Keep dust out of a moving table, and press its dust band back into place as the table passes. One wiper sits at each end.

Datum: the tube's mid-plane and base, in mm. The tube's top is at 38, 41.5 wide. The band in its middle is 14 wide, its top at 38.1, and needs about 10 N to snap its beads home. Below each edge a 45° rail faces down and outward, its middle at x = 18.6, z = 33.5. A level rail faces up at x = 23, z = 25.8.

The wiper lies in the end cover's recess, 66 wide, up to z = 40.9 and 2.1 deep from the table's end face. Steel plates 0.8 thick lie between it and the table on each side, 1 mm clear of the tube; there are none above the tube, where the table's end face begins at z = 39.5 and the cover's lower edge is at z = 39. Pins of 2.8 diameter stand at x = ±26, z = 31.2 and x = ±28, z = 36.9.

Speed to 1.5 m/s, 5 to 60 °C, low drag. 4,000 a year.

The wiper must press hard on the band and lightly elsewhere, or it eats thrust. Moulded nitrile lets me vary the lip's stiffness along its length.

The body is 1.5 mm thick. With the 0.8 mm plates it fills 2.3 mm of a 2.1 mm recess, so it is nipped when the cover is screwed on. Four 3 mm holes locate it on the pins. Its edge follows the tube and overlaps all four rails by 0.15 mm. Between the rails it stands 0.15 to 0.25 mm clear of the tube. An edge 1 to 1.2 mm clear would let dust pass there.

Across the top there are no plates, so the root is thickened to reach the table. From it a lip slopes down and outward to its wiping edge, which pushes dirt ahead of it. A notch in the outer face lets it bend. Over the tube the notch, with its bottom rounded, is 0.69 mm deep and the overlap 0.15 mm. Over the band it is only 0.38 mm deep, the neck is about half as thick again, and the overlap is 0.4 mm. I expect that to give the 10 N; it needs testing.

The part in FreeCAD (millimetres):

```python
"""Scraper. Its lip is drawn into the tube's top, and deeper into the band, whose beads it pushes back into their grooves.

Here x is across, y is up from the tube's base (the brief's z), and z points outward from the plates' outer face, 0.8 from the table.
"""

import math
import FreeCAD as App
import Part
from FreeCAD import Vector

TUBE_H = 38
TOP_W = 41.5
LEDGE_Z = 25.5
WAIST_W = 37
RAIL_PROUD = 0.3
LEVEL_RAIL = (23, LEDGE_Z + RAIL_PROUD)  # middles of the running faces
TILTED_RAIL, TILT = (18.6, 33.5), 45
BAND_W = 14
BAND_T = 0.1                                           # thickness of its steel strip, which lies on the level of the tube's top
SKIRT_Z = 26.5
END_COVER_W = 69.6
WALL = 1.8
SCRAPER_T, BACKUP_T, SCRAPER_PINS = 1.5, 0.8, ((26, 31.2), (28, 36.9))
SCRAPER_HOLE, SCRAPER_TOP, SCRAPER_PRESS = 3, 40.9, 0.15
SCRAPER_GAP = 0.2                                       # to the tube's walls between the rails; at 1 or more, dust would pass
LIP_LAND, LIP_HEEL, BAND_PRESS = 0.6, 39.3, 0.4           # meant to lay the band back with about 10 N, still to be tested
LIP_TIP, LIP_NECK = 38.3, 38.9                            # heights of the top of its tip's outer face and of the notch that lets it bend
WIPER_NOTCH, BAND_NOTCH = 0.9, 0.45                       # that notch's depth over the tube's top and over the band, before its bottom is rounded


def slant(up, off):
    """x and height of a point measured from the middle of the tilted rail's face: up along the face, off away from it."""
    c, s = math.cos(math.radians(TILT)), math.sin(math.radians(TILT))
    return TILTED_RAIL[0] + up * c + off * s, TILTED_RAIL[1] + up * s - off * c


def under_rail(x, off):
    """The point at x on the plane that lies off from the tilted rail's face."""
    x0, z0 = slant(0, off)
    return x, z0 + (x - x0) * math.tan(math.radians(TILT))


def across_rail(x, up):
    """The point at x on the plane that stands square to the tilted rail's face at up."""
    x0, z0 = slant(up, 0)
    return x, z0 - (x - x0) / math.tan(math.radians(TILT))


def both_sides(half):
    """A whole outline from its right half."""
    return [*half, *[(-c[0], *c[1:]) for c in reversed(half) if c[0]]]


def outline(corners):
    """A face through corners (u, v), or (u, v, radius) where they are rounded."""
    points = [Vector(c[0], c[1], 0) for c in corners]
    bends = []  # each corner's start, middle and end
    for i, (corner, p) in enumerate(zip(corners, points)):
        if len(corner) == 2:
            bends.append((p, p, p))
            continue
        radius = corner[2]
        back = (points[i - 1] - p).normalize()
        ahead = (points[(i + 1) % len(points)] - p).normalize()
        angle = back.getAngle(ahead) / 2
        reach = radius / math.tan(angle)
        middle = p + (back + ahead).normalize() * (radius / math.sin(angle) - radius)
        bends.append((p + back * reach, middle, p + ahead * reach))
    edges = []
    for i, (start, middle, end) in enumerate(bends):
        if len(corners[i]) > 2:
            edges.append(Part.Arc(start, middle, end).toShape())
        edges.append(Part.LineSegment(end, bends[(i + 1) % len(bends)][0]).toShape())
    return Part.Face(Part.Wire(edges))


def scraper_outline():
    """Its edge is drawn into all four rails, and follows the tube closely between them."""
    half = END_COVER_W / 2 - WALL - 0.3
    x, low = TOP_W / 2 + 0.3, LEVEL_RAIL[1] - SCRAPER_PRESS
    vee = SCRAPER_GAP - 4.2  # the tube's wall stands square to the tilted rail's face at -4.2
    nose, knee = slant(vee, -SCRAPER_PRESS), across_rail(WAIST_W / 2 + SCRAPER_GAP, vee)
    return both_sides([(x, LIP_HEEL), under_rail(x, -SCRAPER_PRESS), (*nose, 0.5), (*knee, 1), (knee[0], low, 0.4),
                       (LEVEL_RAIL[0] + 3, low), (LEVEL_RAIL[0] + 4, SKIRT_Z), (half, SKIRT_Z, 0.5), (half, SCRAPER_TOP, 0.5)])


def lip_section(edge, notch):
    """The scraper's middle, as (height, z): its root fills the groove between table and end cover, and a springy lip slopes down to its wiping edge."""
    return outline([(SCRAPER_TOP, -BACKUP_T), (SCRAPER_TOP, SCRAPER_T), (LIP_HEEL, SCRAPER_T), (LIP_NECK, SCRAPER_T - notch, 0.2), (LIP_TIP, SCRAPER_T),
                    (edge, SCRAPER_T), (edge, SCRAPER_T - LIP_LAND), (LIP_HEEL, -BACKUP_T)])


def lip(section, half):
    """A lip of this section, reaching half to each side of the middle."""
    # turns the section's u to y, and its v to z
    section.Placement = App.Placement(Vector(-half, 0, 0), App.Rotation(Vector(1, 1, 1), 120))
    return section.extrude(Vector(2 * half, 0, 0))


plate = outline(scraper_outline()).extrude(Vector(0, 0, SCRAPER_T))
holes = [Part.makeCylinder(SCRAPER_HOLE / 2, SCRAPER_T + 2, Vector(side * x, z, -1)) for side in (1, -1) for x, z in SCRAPER_PINS]
plate = plate.cut(holes)

wiper_lip = lip(lip_section(TUBE_H - SCRAPER_PRESS, WIPER_NOTCH), TOP_W / 2 + 0.3)
band_lip = lip(lip_section(TUBE_H + BAND_T - BAND_PRESS, BAND_NOTCH), BAND_W / 2)

result = plate.fuse(wiper_lip).fuse(band_lip).removeSplitter()
Part.show(result)
```
